The lower jaw of a hand crimping tool swings about 25° on this pin, 50,000 times in the tool's life. Two frame plates, each 3 mm thick and 5.3 mm apart, have reamed 8 mm holes for it; the jaw's carrier, 5 mm thick with the same bore, turns between them. At the end of the hardest crimp the carrier pushes on the pin with 7.7 kN. The pin must stay in place without pinching the plates, and it has to go in from behind during assembly. Expect grease, dirt and damp. One goes into each tool, and 50,000 tools are made a year.

The carrier loads the pin in the middle and the frame plates hold it on both sides, so it works in double shear: 7.7 kN over two sections of 49.6 mm² is 78 MPa. Bending adds more. Half the load on a lever of about 2.9 mm gives 11 N·m, or some 225 MPa. Hardened 42CrMo4 carries this easily, and the hard ground surface is there for the 50,000 swings.

The shank is ground to 7.95 mm, which leaves 0.05 mm of play in the reamed holes.

A head 10.4 mm across and 1 mm high stops the pin behind. It is under twice the wire's diameter, so it can be cold-headed. In front, a rolled groove of 6 mm takes a bought E-clip. The groove starts 0.2 mm beyond the plate, so the clip keeps the pin in without clamping the joint. The tip runs 1.6 mm past the groove and is chamfered for entry.

The part in FreeCAD (millimetres):

```python
"""Main pin."""

import FreeCAD as App
import Part
from FreeCAD import Vector

PLATE, GAP = 3, 5.3  # the outer plates and the room between them
FACE = GAP / 2 + PLATE
MAIN_D = 8
PIN_PLAY = 0.05
END_PLAY = 0.2
CHAMFER, PIN_TIP = 0.3, 1.6  # the tip beyond a groove
PIN_HEAD_H, PIN_HEAD_RIM = 1, 1.2
MAIN_GROOVE_D = 6
GROOVE_W = 0.8


def shank(d, play=PIN_PLAY):
    """The radius of a pin that runs in a hole of d."""
    return (d - play) / 2


r = shank(MAIN_D)
head_d = MAIN_D + 2 * PIN_HEAD_RIM
seat = FACE + END_PLAY
top = seat + GROOVE_W
bottom = -FACE - PIN_HEAD_H
end = top + PIN_TIP

# half the section, as (radius, z)
profile = [
    # the head
    (0, bottom),
    (head_d / 2 - CHAMFER, bottom),
    (head_d / 2, bottom + CHAMFER),
    (head_d / 2, -FACE),
    # the shank, up to the ring's groove
    (r, -FACE),
    (r, seat),
    # the groove
    (MAIN_GROOVE_D / 2, seat),
    (MAIN_GROOVE_D / 2, top),
    # the tip
    (r, top),
    (r, end - CHAMFER),
    (r - CHAMFER, end),
    (0, end),
]
points = [Vector(x, 0, z) for x, z in profile]
section = Part.Face(Part.makePolygon(points + points[:1]))

result = section.revolve(Vector(0, 0, 0), Vector(0, 0, 1), 360)
Part.show(result)
```
